This panel closes the back of an instrument's tower and carries its fan and tube connections. Sizes are in mm from the tower's lower left corner, seen from the front.

- Opening to cover: 204 wide, 540 high. The side cover's upper right corner has a 5.5 outside radius.
- M4 fixing points in the frame: x 11 and 193, at z 40, 270 and 505; one more at x 54, z 395.5, in a shelf.
- Fan: 80 square, centred at x 124, z 427, with M4 inserts on a 71.5 square. It blows room air in above the shelf. The air must leave through this panel below the shelf, since the tower's other outer walls are closed.
- Eight M8 bulkhead unions: x 166, from z 42 upwards at 28 pitch.

Fingers must not reach the fan. The panel comes off for service. Yearly need: 120.

The tower holds 220 V heaters. This panel has no earth wire of its own: its seven fixing screws bond it to the earthed frame, whose flanges are bare of paint at the seams.

Everything bolts to one plane, so a flat sheet does the job. The frame behind it has the flanges, and this panel needs no bend. I laser cut it from 1.5 mm 5052 aluminium, brush the edges that hands meet, and powder coat it. The seats of the seven fixing screws, and the back where it lies on the frame's flanges, are masked from the powder, since paint there would cut the panel off from earth. The upper right corner follows the side cover's 5.5 mm radius.

The fan blows through 48 holes of 8 mm, about 2,400 mm² in all. They are too small for a finger, with 1.6 mm webs between them. The middle stays closed, where the fan's hub would block the air anyway. Below the shelf, eleven upright slots of 60 × 4 mm let the air out. They give about 2,600 mm², so the outlet is no tighter than the inlet.

Fixing and fan holes are 4.5 mm, and the union holes 8.4 mm. All screws go in from behind, so the panel comes off without touching another cover.

The model, in CadQuery:

```python
"""Tower rear panel.

x runs from the instrument's left end and z from the bench, so the tower's lower left corner lies at x 666, z 30. The outer face is at y 250.
"""

import math
import cadquery as cq

T = 1.52
FIX = 11  # a flange's screws from the outer face
CLEAR = {3: 3.4, 4: 4.5, 5: 5.5, 6: 6.6}
RISER_L = 16  # hexagon spacers under the bay and the tank
WIDTH, HALF, HEIGHT = 870, 250, 570
PLINTH_Z = 30
TOWER_X = 666
COVER_R = 4
VENT_L, VENT_W = 60, 4
OPENING_Z = (48, 413)
BAY_Z = (PLINTH_Z + RISER_L, OPENING_Z[1] + T)
SINK_AT = (790, 147)
UNION_NAMES = ("purge gas", "drain", "methanol", "water", "bake vent", "overflow", "vent", "carrier")
UNIONS, UNION_THREAD = [(832, 72 + 28 * k) for k in range(len(UNION_NAMES))], 8
FAN_PITCH = 71.5
TOWER_FAN_AT = (SINK_AT[0], 457)
TOWER_GRILLE = [(9.6 * i + 4.8 * (j % 2), 8.3 * j) for i in range(-4, 5) for j in range(-4, 5) if 12 < math.hypot(9.6 * i + 4.8 * (j % 2), 8.3 * j) < 35]
TOWER_GRILLE_D = 8
TOWER_VENTS = [(x, 350) for x in range(708, 830, 12)]


def about(centre, points):
    return [(centre[0] + u, centre[1] + v) for u, v in points]


def square(side):
    return [(u * side / 2, v * side / 2) for u in (-1, 1) for v in (-1, 1)]


SEAMS = {
    "rear left": [(TOWER_X + FIX, z) for z in (70, 300, 535)],
    "rear right": [(WIDTH - FIX, z) for z in (70, 300, 535)],
    "rear shelf": [(720, BAY_Z[1] + FIX)],
}
SEAM_SCREWS = [point for points in SEAMS.values() for point in points]

# Drawn on the outer face, with the sheet's thickness running inward
panel = (
    cq.Workplane("XZ", origin=(0, HALF, 0))
    .moveTo((TOWER_X + WIDTH) / 2, (PLINTH_Z + HEIGHT) / 2)
    .rect(WIDTH - TOWER_X, HEIGHT - PLINTH_Z)
    .extrude(T)
    .edges("|Y and >X and >Z")
    .fillet(COVER_R + T)
)

panel = (
    panel
    # fan opening
    .pushPoints(about(TOWER_FAN_AT, TOWER_GRILLE))
    .circle(TOWER_GRILLE_D / 2)
    .cutBlind(T)
    .pushPoints(about(TOWER_FAN_AT, square(FAN_PITCH)))
    .circle(CLEAR[4] / 2)
    .cutBlind(T)
    # vents
    .pushPoints(TOWER_VENTS)
    .slot2D(VENT_L, VENT_W, 90)
    .cutBlind(T)
    # unions
    .pushPoints(UNIONS)
    .circle((UNION_THREAD + 0.4) / 2)
    .cutBlind(T)
    # seams
    .pushPoints(SEAM_SCREWS)
    .circle(CLEAR[4] / 2)
    .cutBlind(T)
)

result = panel
```
